Design the base that ties a small racing quadcopter together. Datum: its centre, x to the left, y to the rear.

- Motors stand on top at (±49.5, ±49.5) mm, each on four M2 screws on a 12 mm circle, in line with x and y. A 4 mm shaft clip hangs under each motor, and a guard's 5.4 mm pilot enters 1 mm from below.
- Circuit boards: M3 at (±15.25, ±15.25).
- Pod feet: M2.5 at (±12, ±22).
- A battery of 75 g lies under the plate, against a 1.5 mm rubber pad glued to the underside. Nothing may stand out far enough to touch the battery. Its strap, 10 × 0.8 mm, passes through at x = ±9.
- Two 2.9 mm battery leads are tied down side by side at y = 27.5 with a 1.8 mm cable tie.

Each rotor lifts 2 N, and crashes are frequent. Propellers of 76 mm blow down past the part. Carbon-fibre sheet can't be had. We need 3,000 a year.

Every interface lies in one plane, so this is a flat plate, routed from 3 mm phenolic laminate since carbon is ruled out.

The arms run straight from the middle to the motors. They are 11.5 mm wide to block little of the wash, and end in 20.5 mm discs round the motor screws. Thrust stresses the arm root to 2 N × 39 mm / 17.3 mm³ = 4.5 MPa. The rest of the strength is for crashes, and 3 mm fillets ease the corners where the arms leave the body.

A 5.5 mm hole under each motor clears the clip and centres the guard's pilot. Board and foot screws come from below into 90 degree countersinks, 6.72 and 5.6 mm across, so their heads lie flush above the battery.

The strap slots are 2 mm wide and 14 mm long overall. A tail 15 mm wide reaches y = 31 and has two 2.2 mm holes for the cable tie. The tie's band stands 0.7 mm below the tail, which the 1.5 mm pad keeps 0.8 mm clear of the battery. Two 8 mm holes lie on the centreline.

The model, in build123d:

```python
"""Bottom plate."""

from math import cos, radians, sin, sqrt
from build123d import *

WHEELBASE = 140
PLATE_T = 3
BODY_W, BODY_L, PLATE_BLEND = 34.5, 52, 3
ARM_W, ARM_END_D = 11.5, 20.5
MOTOR_AT = WHEELBASE / 2 / sqrt(2)
MOTOR_PCD, CLIP_RELIEF_D = 12, 5.5  # 1306 motor foot, four M2
M2_CLEAR, M25_CLEAR, M3_CLEAR = 2.2, 2.7, 3.2
STRAP_SLOT_X, STRAP_SLOT_L, STRAP_SLOT_W = 9, 12, 2
VENT_D, VENT_Y = 8, 13
M25_SINK, M3_SINK = 5.6, 6.72  # ISO 10642 heads lie flush over the battery
TAIL_W, TAIL_END, TAIL_R, LEAD_TIE_Y = 15, 31, 2, 27.5  # the battery leads are tied to the tail
BAY_W = 28
FOOT_T = 4
FOOT_Y = 22
TIE_T = 0.7
STACK_PITCH = 30.5
BATTERY_LEAD_D = 2.9
CORNERS = [(1, -1), (1, 1), (-1, 1), (-1, -1)]  # front left, rear left, rear right, front right


def polar(r, angle, about=(0, 0)):
    return about[0] + r * cos(radians(angle)), about[1] + r * sin(radians(angle))


MOTOR_PLACES = [(x * MOTOR_AT, y * MOTOR_AT) for x, y in CORNERS]
STACK_PLACES = [(x * STACK_PITCH / 2, y * STACK_PITCH / 2) for x, y in CORNERS]
FOOT_PLACES = [(x * (BAY_W - FOOT_T) / 2, y * FOOT_Y) for x, y in CORNERS]
MOTOR_SCREW_PLACES = [polar(MOTOR_PCD / 2, a, at) for at in MOTOR_PLACES for a in range(0, 360, 90)]
LEAD_TIE_PLACES = [(side * (BATTERY_LEAD_D + TIE_T / 2), LEAD_TIE_Y) for side in (1, -1)]

across = ARM_W / sqrt(2)
quarter = [(BODY_W / 2, BODY_W / 2 - across), (BODY_L / 2, BODY_L / 2 - across), (BODY_L / 2 - across, BODY_L / 2)]
half = quarter + [(-x, y) for x, y in reversed(quarter)]
with BuildPart() as plate:
    with BuildSketch() as outline:
        Polygon(*half, *[(-x, -y) for x, y in half], align=None)
        Rectangle(WHEELBASE, ARM_W, rotation=45)
        Rectangle(WHEELBASE, ARM_W, rotation=-45)
        with Locations(*MOTOR_PLACES):
            Circle(ARM_END_D / 2)
        fillet([v for v in outline.vertices() if abs(abs(v.X) - abs(v.Y)) > across - 0.1 and abs(abs(v.X) - abs(v.Y)) < across + 0.1], PLATE_BLEND)
        Rectangle(TAIL_W, TAIL_END, align=(Align.CENTER, Align.MIN))
        fillet([v for v in outline.vertices() if abs(abs(v.X) - TAIL_W / 2) < 0.01], TAIL_R)
        with GridLocations(2 * STRAP_SLOT_X, 0, 2, 1):
            SlotOverall(STRAP_SLOT_L + STRAP_SLOT_W, STRAP_SLOT_W, rotation=90, mode=Mode.SUBTRACT)
        with GridLocations(0, 2 * VENT_Y, 1, 2):
            Circle(VENT_D / 2, mode=Mode.SUBTRACT)
    extrude(amount=PLATE_T)
    for places, d in ((MOTOR_PLACES, CLIP_RELIEF_D), (MOTOR_SCREW_PLACES + LEAD_TIE_PLACES, M2_CLEAR)):
        with Locations(*places):
            Hole(d / 2)
    for places, d, sink in ((STACK_PLACES, M3_CLEAR, M3_SINK), (FOOT_PLACES, M25_CLEAR, M25_SINK)):
        with Locations(*[Plane(at, z_dir=(0, 0, -1)) for at in places]):
            CounterSinkHole(d / 2, sink / 2, counter_sink_angle=90)

result = plate.part
```
